This piece closes the front of a 16 mm air cylinder and carries the rod's seal and guide. Datum: the tube's front face, positive into the bore.

- Tube: 29 mm square; mouth 16.5 mm to 2 deep, 30 degree ramp, then 16 mm. A 1.2 mm air drilling at 8.5 must stay open.
- Piston: its 14 mm pad stops on this piece at 7.8, with about 2.5 kN (estimate). Air must still reach its middle.
- Rod: 8 mm, two flats 6 apart.
- Rod seal: for a 12 mm seat, 3.3 long, with a two-flat collar 10.5 x 8.5, 1.2 long, in front.
- Bushing: 12.04 x 7 mm, pressed in; two keys at its rear end, 2.4 wide, 1.5 long, 14.5 over both.
- O-ring 14 x 1.2.
- On a 20 mm square: two M3 screws from the tube, tips at -4.3; on the other diagonal two M3 machine screws, heads sunk.
- Machine plate: 20 H9 hole.
- 10,000 yearly.

Boss, seat and spigot must run true to the rod and are round, so the cover is sawn from extruded 6061-T6 bar, turned from both sides and anodised.

The plate is 5 mm thick, which keeps the screw tips 0.7 mm below its face. A 19.98 mm boss, 1.5 high, enters the machine's hole.

Seal and bushing share one straight 12 mm seat: the seal lies on its floor and the bushing shuts it in. A two-flat pocket clocks the seal's collar. A keyway 2.5 wide and 2 deep takes the keys and stops the bushing 0.5 mm below the end, so air passes over the keys to the piston's middle.

The spigot steps from 16.4 to 15.88 mm; it ends 0.1 mm short of the drilling, and a taper there gives the air more room. The O-ring's groove has a 14.05 mm root, a squeeze of (1.2 - 0.975)/1.2 = 19%. The piston lands on a ring from 12.6 to 14 mm, less the keyway: 2500/25.7 = 97 MPa.

The part in build123d (millimetres):

```python
"""Front cover.

Z = 0 is the plate's front face, and Z points into the bore; the tube's front face, the brief's datum, lies at Z = 5.
Names that end in _AT are places along this Z.
"""

import math
from build123d import *

BORE = 16
SIDE = 29
BEVEL = 2.2
CORNER_R = 0.4
LEAD_IN = 0.3
RAMP = 30  # degrees of every lead-in that a seal passes
HOLE_PITCH = 20
HOLE_D = 3.5
CBORE_D = 6.5
CBORE_DEPTH = 3.5
SCREW_D = 3
COVER_T = 5
BOSS_D, BOSS_H = 20, 1.5  # pilot for a 20 H9 bore in the machine
BOSS_PLAY = 0.02
COVER_EDGE = 0.2
CORNER_D = 38  # the circle through the cover's corners
ROD_HOLE_D = 8.4
SPIGOT_LENGTH = 7.8
PILOT_PLAY, SPIGOT_PLAY = 0.1, 0.12  # with room for both coats and the swell over the bushing
SPIGOT_NOSE = 1  # taper that leaves the front port's drilling open
KEYWAY_W = 2.5  # takes the bushing's keys, and leads air over them at the front stop
GASKET_ROOT_D, GASKET_GROOVE_W = 14.05, 1.6
GASKET_AT = 9
SEAT_D = 12  # one straight seat: an 8 x 12 U-cup lies on its floor, and the bushing closes it
SEAT_STEP = 0.15  # each of the two ramps that lead seal and bushing in
SEAL_ROOM = 3.6
MOUTH_D, MOUTH_DEPTH = 16.5, 2
ROD_D, ROD_FLATS = 8, 6  # a 6 mm spanner fits the flats
ROD_BLEND = 0.5
BUSH_LENGTH = 7
BUSH_SUNK = 0.5
KEY_LENGTH = 1.5
SEAL_PLAY = 0.05
WIPER_LENGTH, WIPER_WALL = 1.2, 1.25  # its flats clock the seal in the cover
HALF = SIDE / 2
MOUNT_HOLES = [(s * HOLE_PITCH / 2, s * HOLE_PITCH / 2) for s in (1, -1)]
SCREW_HOLES = [(-x, y) for x, y in MOUNT_HOLES]
RAMP_RUN = 1 / math.tan(math.radians(RAMP))
SPIGOT_END_AT = COVER_T + SPIGOT_LENGTH
BUSH_AT = SPIGOT_END_AT - BUSH_SUNK - BUSH_LENGTH
KEYWAY_DEPTH = BUSH_SUNK + KEY_LENGTH
KEYWAY_AT = SPIGOT_END_AT - KEYWAY_DEPTH
SEAL_AT = BUSH_AT - SEAL_ROOM
WIPER_AT = SEAL_AT - WIPER_LENGTH - 2 * SEAL_PLAY


def cover_corners():
    """The square with bevelled corners."""
    right = [(HALF - BEVEL, HALF), (HALF, HALF - BEVEL), (HALF, BEVEL - HALF), (HALF - BEVEL, -HALF)]
    return (right + [(-x, y) for x, y in reversed(right)])[::-1]


def profile(corners):
    """An extruded outline with the die's corner radius."""
    with BuildSketch() as section:
        Polygon(*corners, align=None)
        fillet(section.vertices(), CORNER_R)
    return section.sketch


def two_flats(grow=0.0, z=0.0):
    """The rod's nominal section, grown all round, at height z."""
    with BuildSketch(Plane.XY.offset(z)) as section:
        Circle(ROD_D / 2 + grow)
        Rectangle(ROD_FLATS + 2 * grow, 2 * ROD_D, mode=Mode.INTERSECT)
        fillet(section.vertices(), ROD_BLEND + grow)
    return section.sketch


def half_section(*points):
    """A section to revolve about Z, from (diameter, z) points."""
    with BuildSketch(Plane.XZ) as section:
        Polygon(*[(d / 2, z) for d, z in points], align=None)
    return section.sketch


def facing_front(holes):
    return [Plane((x, y, 0), z_dir=(0, 0, -1)) for x, y in holes]


def facing_rear(holes, z):
    return [Plane((x, y, z), z_dir=(0, 0, 1)) for x, y in holes]


def spigot_outline():
    """(diameter, z) along the spigot, from the plate to its end: pilot, ramp, gasket land and nose."""
    pilot, land = MOUTH_D - PILOT_PLAY, BORE - SPIGOT_PLAY
    pilot_end = COVER_T + MOUTH_DEPTH - LEAD_IN
    return [
        (pilot, COVER_T), (pilot, pilot_end), (land, pilot_end + (pilot - land) / 2 * RAMP_RUN),
        (land, SPIGOT_END_AT - SPIGOT_NOSE), (land - 2 * SPIGOT_NOSE / RAMP_RUN, SPIGOT_END_AT),
    ]


def cover_bore():
    """(diameter, z) through the cover: rod hole, seat of seal and bushing, and a wider mouth where the keyway splits the wall."""
    ramp, mouth = SEAT_STEP * RAMP_RUN, SEAT_D + 2 * SEAT_STEP
    return [
        (ROD_HOLE_D, -BOSS_H), (ROD_HOLE_D, SEAL_AT), (SEAT_D, SEAL_AT), (SEAT_D, KEYWAY_AT - ramp),
        (mouth, KEYWAY_AT), (mouth, SPIGOT_END_AT - ramp), (mouth + 2 * SEAT_STEP, SPIGOT_END_AT),
    ]


with BuildPart() as cover:
    extrude(profile(cover_corners()), COVER_T)
    with BuildSketch():
        Circle((BOSS_D - BOSS_PLAY) / 2)
    extrude(amount=-BOSS_H)
    chamfer(cover.edges().group_by(Axis.Z)[0], COVER_EDGE)
    # Turned chamfer on the four corners of the front face
    revolve(half_section((CORNER_D - 2 * COVER_EDGE, 0), (CORNER_D + 2, 0), (CORNER_D + 2, COVER_EDGE + 1)), Axis.Z, mode=Mode.SUBTRACT)
    # Spigot with the gasket's groove
    revolve(half_section((0, COVER_T), *spigot_outline(), (0, SPIGOT_END_AT)), Axis.Z)
    with BuildSketch(Plane.XY.offset(GASKET_AT)):
        Circle(MOUTH_D / 2)
        Circle(GASKET_ROOT_D / 2, mode=Mode.SUBTRACT)
    extrude(amount=GASKET_GROOVE_W / 2, both=True, mode=Mode.SUBTRACT)
    # Stepped bore, with a two-flat pocket for the seal's wiper and a keyway for the bushing
    revolve(half_section((0, -BOSS_H), *cover_bore(), (0, SPIGOT_END_AT)), Axis.Z, mode=Mode.SUBTRACT)
    extrude(two_flats(WIPER_WALL + SEAL_PLAY, WIPER_AT), SEAL_AT - WIPER_AT, mode=Mode.SUBTRACT)
    with BuildSketch(Plane.XY.offset(KEYWAY_AT)):
        Rectangle(KEYWAY_W, MOUTH_D)
    extrude(amount=KEYWAY_DEPTH, mode=Mode.SUBTRACT)
    # Counterbored mounting holes, and tapped holes for the cover screws
    with Locations(*facing_front(MOUNT_HOLES)):
        Hole(HOLE_D / 2)
        CounterSinkHole(CBORE_D / 2, CBORE_D / 2 + LEAD_IN, CBORE_DEPTH, 90)
    with Locations(*facing_front(SCREW_HOLES), *facing_rear(SCREW_HOLES, COVER_T)):
        CounterSinkHole(SCREW_D / 2, SCREW_D / 2 + LEAD_IN, COVER_T, 90)

result = cover.part
```
